Job: the rear end of a linear drive. It joins the drive's barrel to a force sensor, and the ball screw retracts into it. 400 a year.

Distances run along the screw from the rear pin's axis:
- Force sensor: face at 37, stud M10 × 1 reaching to 46. A pin eye is already tight on its other side.
- Screw: its 13.5 mm stop ring comes back to 46.5.
- Barrel: end face at 122, bore 42, four M3 threads on a 24.5 radius. Two bearings inside end at 124, and their outer rings must be held.
- A lock nut, 32 in diameter, turns between 118 and 124; its sleeve reaches back to 116.
- The motor's cooler lies 28.1 from the axis.
- Force: 3.1 kN, push or pull.
- The eye must end up within 15 degrees of square to the motor, wherever the sensor's thread tightens.

Everything here is round about one axis, so it is turned from 6061-T6 bar.

The tube is 20 mm outside with a 14 mm bore, which clears the stop ring by 0.25 mm all round. Its 160 mm² carries 3.1 kN at about 20 MPa. The M10 × 1 thread in its end takes the whole sensor stud.

At the front it opens into a 36 mm cup, deep enough to leave 3 mm behind the turning sleeve. A spigot enters the barrel by 2 mm and bears on the outer bearing ring. Each bearing may be 0.12 mm under its nominal width, so a flange that closed on the barrel would leave the two outer rings up to 0.24 mm of play, and they would knock whenever the force reverses. So the flange stops 0.4 mm short of the barrel, which covers the 0.24 mm and leaves 0.16 mm for the tolerances of spigot and bearing seat. The four M3 screws, tightened to 1 N m, press the spigot on the rings with about 6.7 kN, twice the drive's 3.1 kN. The narrowest bearings let the tube 0.24 mm further in, which still leaves 0.26 mm between the sensor's stud and the stop ring. The flange is 55 mm across and clears the cooler by 0.6 mm.

The sensor's thread tightens at no particular angle, and slackening it to align the eye would spoil the joint. I drill 24 holes in the flange instead of four. Eye, sensor and tube are tightened first, then the four holes that come nearest are used. The steps are 15 degrees, so the error is at most 7.5.

The part in OpenSCAD (millimetres):

```openscad
// Guide tube. The screw retracts into it; its cup closes the barrel and holds the bearings' outer rings.
// Force sensor and rear eye are tightened into it first. Of its ring of holes, the four are then used that bring the eye square to the motor, within 7.5 degrees.

$fn = 96;

EYE_L = 22;
CELL_L = 15;
CELL_STUD = 9;
BARREL_R = 27.5;
BARREL_Z = 122;
BOLT_R = 24.5;
FLANGE_T = 5;
FLANGE_HOLES = 24;
FLANGE_GAP = 0.4;  // the flange stays clear of the barrel, so that its screws press the spigot on the bearings, however narrow they are
eps = 0.01;

z0 = EYE_L + CELL_L;
z1 = BARREL_Z;

// Inner corner between a wall of diameter d and the shoulder above it at z, rounded to r.
function fillet(d, z, r) =
    [for (a = [180:-7.5:90]) [d / 2 + r + r * cos(a), z - r + r * sin(a)]];

module body() {
    rotate_extrude()
        polygon(concat(
            [[10 / 2, z0], [19 / 2, z0], [20 / 2, z0 + 0.5]],
            fillet(20, z1 - 14, 1),
            [[40 / 2, z1 - 14]],
            fillet(40, z1 - FLANGE_T, 1),
            [
                [BARREL_R, z1 - FLANGE_T],
                [BARREL_R, z1 - FLANGE_GAP],
                [41.9 / 2, z1 - FLANGE_GAP],
                [41.9 / 2, z1 + 2],
                [36 / 2, z1 + 2],
                [36 / 2, z1 - 9],
                [14 / 2, z1 - 9],
                [14 / 2, z0 + CELL_STUD],
                [10 / 2, z0 + CELL_STUD]  // M10 x 1 for the force sensor
            ]
        ));
}

module flange_holes() {
    for (k = [0:FLANGE_HOLES - 1])
        rotate([0, 0, 360 * k / FLANGE_HOLES])
            translate([BOLT_R, 0, z1 - FLANGE_T - eps])
                cylinder(d = 3.4, h = FLANGE_T + eps);
}

difference() {
    body();
    flange_holes();
}
```
